- Backs a rubber suction cup and holds the ball joint through which a climbing robot pulls on it.
- Heights count from the disc's underside.
- Below: a PTFE pad, 35.4 mm across at the disc and 56 mm further down, held by three M3 screws on a 24 mm circle. Round its neck lies the cup's rubber back, 36 to 62 mm across and 2 mm thick, to be squeezed 0.3 mm between pad and disc.
- Above: a 14 mm ball with its centre at 7.3 mm, kept down by a ring of 32 mm diameter with three M3 screws on a 24 mm circle.
- Air is drawn through the ball's middle. A 9 x 1.5 O-ring seals under the ball.
- Vacuum up to 80 kPa; pull on the ball up to 308 N; swivel 10°.
- Water and cleaning agents. Yearly need: 160.

Everything here is round and must be airtight, so the disc is turned from 6061 with the ball's seat in the same piece.

The flange is 60 mm across to back the rubber almost to its edge. It is 1.5 mm thick outside and 3 mm at the boss. At 80 kPa the air presses with about 160 N on it, which bends its root with under 10 MPa.

The 32 mm boss ends at the ball's centre, 7.3 mm up, so the ring above can close round the upper half. Below the 14.1 mm ball bore lies a 12.4 mm seat for the O-ring, and an 8.5 mm hole leads the air on.

Both sets of M3 threads are blind, 4.4 mm deep, and turned 60° to each other. The drill stops 1.4 mm short of the far face, so no air leaks past a screw.

CAD program (FreeCAD, mm):

```python
"""Cup disc. z counts from the wall that the cup holds on to: the disc's underside lies at 7.7."""

import math
import FreeCAD as App
import Part
from FreeCAD import Vector

CUP_BACK_D = 62
DISC_Z = 7.7
BALL_Z = 15
BALL_D = 14
CUP_PCD = 24
PITCH = {2: 0.4, 2.5: 0.45, 3: 0.5, 4: 0.7, 5: 0.8, 6: 1, 8: 1.25}
UP = Vector(0, 0, 1)
DOWN = Vector(0, 0, -1)


def polar(radius, angle):
    return radius * math.cos(math.radians(angle)), radius * math.sin(math.radians(angle))


def holes(shape, places, d, depth, way=DOWN):
    for p in places:
        shape = shape.cut(Part.makeCylinder(d / 2, depth, Vector(*p), way))
    return shape


def tapped(shape, places, m, depth, way=DOWN):
    """Blind threads, with the tap drill three pitches deeper."""
    shape = holes(shape, places, m, depth, way)
    return holes(shape, places, m - PITCH[m], depth + 3 * PITCH[m], way)


def turned(points):
    """A body of revolution through (diameter, place along the axis)."""
    corners = [Vector(d / 2, 0, z) for d, z in points]
    profile = Part.Face(Part.makePolygon(corners + corners[:1]))
    return profile.revolve(Vector(0, 0, 0), UP, 360)


SEAT_Z = BALL_Z - 6.1  # floor of the O-ring under the ball
CUP_DISC = [(8.5, DISC_Z), (CUP_BACK_D - 2, DISC_Z), (CUP_BACK_D - 2, DISC_Z + 1.5), (32, DISC_Z + 3), (32, BALL_Z), (BALL_D + 0.1, BALL_Z), (BALL_D + 0.1, SEAT_Z + 2.2),
            (12.4, SEAT_Z + 1.2), (12.4, SEAT_Z), (8.5, SEAT_Z)]
CUP_SCREWS, SOCKET_SCREWS = ([polar(CUP_PCD / 2, a) for a in range(first, 360, 120)] for first in (0, 60))

disc = turned(CUP_DISC)
disc = tapped(disc, [(x, y, DISC_Z) for x, y in CUP_SCREWS], 3, 4.4, UP)  # blind from both sides, so that no air passes
disc = tapped(disc, [(x, y, BALL_Z) for x, y in SOCKET_SCREWS], 3, 4.4)

result = disc
Part.show(result)
```
